Job: carry the idler pulley at the far end of a toothed-belt axis, from one side only. Heights z are along the pulley's axis, from the guide rails' seat.

- The tensioning slide has an 8.00 mm hole from z -22 to -8. The pin must stand fast in it.
- Above that it passes a slot 8.4 mm wide in the frame, from z -8 to -2, and travels along it when the belt is tightened.
- The pulley, 24 mm across, lies from z 2.5 to 20.5. It runs on two 685 bearings (5 x 11 x 5), one at each end, with an 8 mm spacer between their inner rings. The outer rings are pressed into the pulley and turn with it; the inner rings are 6.9 mm outside.
- The pulley must come off for a belt change.
- A carriage sweeps past at z 24.

The belt pulls sideways with up to 250 N at the pulley's middle, always in the same direction. Dry indoor use. 600 a year.

The worst place is the foot of the 5 mm journal, 9 mm from the belt's middle. The stress is 32 x 250 x 9 / (π x 4.994³) = 184 MPa. The pin doesn't turn, so this load never reverses. 42CrMo4 carries it easily, and black oxide is enough indoors.

The shank is 8.03 mm, a 0.03 mm press in the slide, with a tapered lead-in at its foot. It runs on to z 0 and still clears the 8.4 mm slot. A 6.8 mm collar then rises to z 2.5. It is smaller than the inner ring's 6.9 mm, so it supports that ring and touches nothing that turns.

Because the outer rings are the pressed ones, the journal is 4.994 mm and the inner rings slide on by hand. A 4 mm groove at z 21.2 takes an E-clip, so the pulley comes off without a press. The groove lies beyond the bearings, where there is no bending. The pin ends at z 23.2, 0.8 mm below the carriage.

The clip is about 9 mm across, 2 mm more than the inner ring, and the loose rings can slide up to it. Directly above the bearing it would rub on the part that turns. So the groove leaves room for a washer between the inner ring and the clip, 5.1 mm inside, 6.8 mm outside and 0.5 mm thick, with 0.2 mm of play. The washer touches only the inner ring, and keeps the clip 0.5 mm off the rest. The pulley's designer is asked to add it to the bearings and their spacer, one for each pin.

It is turned on the bar, then held by the shank in a collet for the journal.

The model, in build123d:

```python
"""Idler pin."""

from build123d import *

BEARINGS = {"685": (5, 11, 5), "688": (8, 16, 5), "708": (8, 22, 7), "6900": (10, 22, 6), "6806": (30, 42, 7)}  # bore, outside, width
JOURNAL_FIT = {"685": -0.006, "688": 0.004, "708": 0.004, "6900": 0.004, "6806": 0.007}
WEB = -8
BELT_Z = (4, 19)
SLIDE_Z = (-22, WEB)
CUT = Mode.SUBTRACT


def journal(bearing):
    return BEARINGS[bearing][0] + JOURNAL_FIT[bearing]


def outline(points):
    """A sketch through corners (a, b) or (a, b, radius)."""
    with BuildSketch() as sketch:
        with BuildLine():
            Polyline([p[:2] for p in points], close=True)
        make_face()
        for radius in {p[2] for p in points if len(p) > 2 and p[2]}:
            corners = [Vector(p[:2]) for p in points if p[2:] == (radius,)]
            fillet([v for v in sketch.vertices() if any((Vector(v) - c).length < 1e-6 for c in corners)], radius)
    return sketch.sketch


def rect(a, b, radius=0):
    return [(a[0], b[0], radius), (a[1], b[0], radius), (a[1], b[1], radius), (a[0], b[1], radius)]


def turned(profile, mode=Mode.ADD):
    """Revolves corners (radius, z) about Z."""
    revolve(Plane.XZ.location * outline(profile), Axis.Z, mode=mode)


IDLER_Z = (BELT_Z[0] - 1.5, BELT_Z[1] + 1.5)
WASHER = 0.5  # it keeps the clip off the part of the bearing that turns
CLIP_AT, CLIP_GROOVE = IDLER_Z[1] + WASHER + 0.2, (4, 0.75)  # DIN 6799

low, top, r = SLIDE_Z[0], IDLER_Z[1] + WASHER + 2.2, journal("685") / 2
with BuildPart() as pin:
    turned([(0, low), (3.5, low), (4.015, low + 0.5), (4.015, 0), (3.4, 0), (3.4, IDLER_Z[0]), (r, IDLER_Z[0]), (r, top - 0.4), (r - 0.4, top), (0, top)])
    turned(rect((CLIP_GROOVE[0] / 2, 3), (CLIP_AT, CLIP_AT + CLIP_GROOVE[1])), CUT)

result = pin.part
```
